Close the outer end of a pedal's bearing housing against rain and dirt. The cap is pushed in by thumb on the line and prised out with a screwdriver at services.

The housing is plastic. Its end has a recess 23.3 mm across and 1.6 mm deep; take the recess's floor as zero. Inward from there runs a smooth 20.6 mm bore, 6.9 mm deep. A notch 4 mm wide and 1 mm deep in the floor lets the screwdriver in.

The cap turns with the housing round parts that stand still: the spindle's tip, 7.9 mm across, reaches 1 mm outward of zero, a nut 12.7 mm across corners reaches 0.5 mm outward, and a hexagon 15 mm across corners starts 4.4 mm inward. The cap may stand at most 2 mm beyond the housing's end. Quantity: 300,000 a year.

Thumb force and a tight mouth call for a soft material, so the cap is moulded in LDPE. Its skirt is 0.9 mm thick and 4.8 mm long, and slides into the bore with 0.05 mm to spare all round. A bead on it is 21 mm across, 0.4 mm over the bore. It squeezes by about 2%, which both holds and seals. A long slope below the bead leads it in, and a shorter one above lets it be prised out. The grip is still to be tested on samples.

The 23 mm rim fills the recess and lies about flush, so a shoe can't catch it. The crown is domed, with a wall of 1.1 mm, and stands 1 mm beyond the housing. Inside, it clears the spindle's tip by about 0.4 mm.

The mould parts under the rim, and two jaws form the skirt behind the bead.

The part in FreeCAD (millimetres):

```python
"""Dust cap."""

import math

import FreeCAD as App
import Part
from FreeCAD import Vector

MOUTH_D = 20.6
CAP_D, CAP_RIM, CAP_DOME, CAP_WALL = 23, 1.2, 2.6, 1.1
SKIRT_T, SKIRT_L, BEAD_Z, BEAD_LAND, CAP_GRIP = 0.9, 4.8, 2.8, 0.3, 0.4  # a thumb pushes the soft skirt in, and its bead seals in the mouth

skirt, bead, rim = MOUTH_D / 2 - 0.05, (MOUTH_D + CAP_GRIP) / 2, CAP_D / 2
inside = skirt - SKIRT_T


def dome_mid(top, x, z):
    """Middle of the arc that leaves the axis level at height top and ends at (x, z)."""
    half_angle = math.atan2(top - z, x)
    half_chord = math.hypot(x, top - z) / 2
    return Vector(half_chord, 0, top - half_chord * math.tan(half_angle / 2))


points = [
    Vector(rim - 0.1, 0, CAP_RIM),
    Vector(rim, 0, 0),
    Vector(skirt, 0, 0),
    Vector(skirt, 0, 0.6 - BEAD_Z),
    Vector(bead, 0, -BEAD_Z),
    Vector(bead, 0, -BEAD_Z - BEAD_LAND),
    Vector(skirt - 0.05, 0, -SKIRT_L),
    Vector(inside + 0.03, 0, -SKIRT_L),
    Vector(inside - 0.05, 0, CAP_RIM / 2),
]
dome_top = Vector(0, 0, CAP_DOME)
dome_under = Vector(0, 0, CAP_DOME - CAP_WALL)

outer_dome = Part.Arc(dome_top, dome_mid(CAP_DOME, rim - 0.1, CAP_RIM), points[0]).toShape()
inner_dome = Part.Arc(points[-1], dome_mid(CAP_DOME - CAP_WALL, inside - 0.05, CAP_RIM / 2), dome_under).toShape()
sides = [Part.LineSegment(a, b).toShape() for a, b in zip(points, points[1:])]
axis_edge = Part.LineSegment(dome_under, dome_top).toShape()

profile = Part.Face(Part.Wire([outer_dome] + sides + [inner_dome, axis_edge]))
result = profile.revolve(Vector(0, 0, 0), Vector(0, 0, 1), 360)
Part.show(result)
```
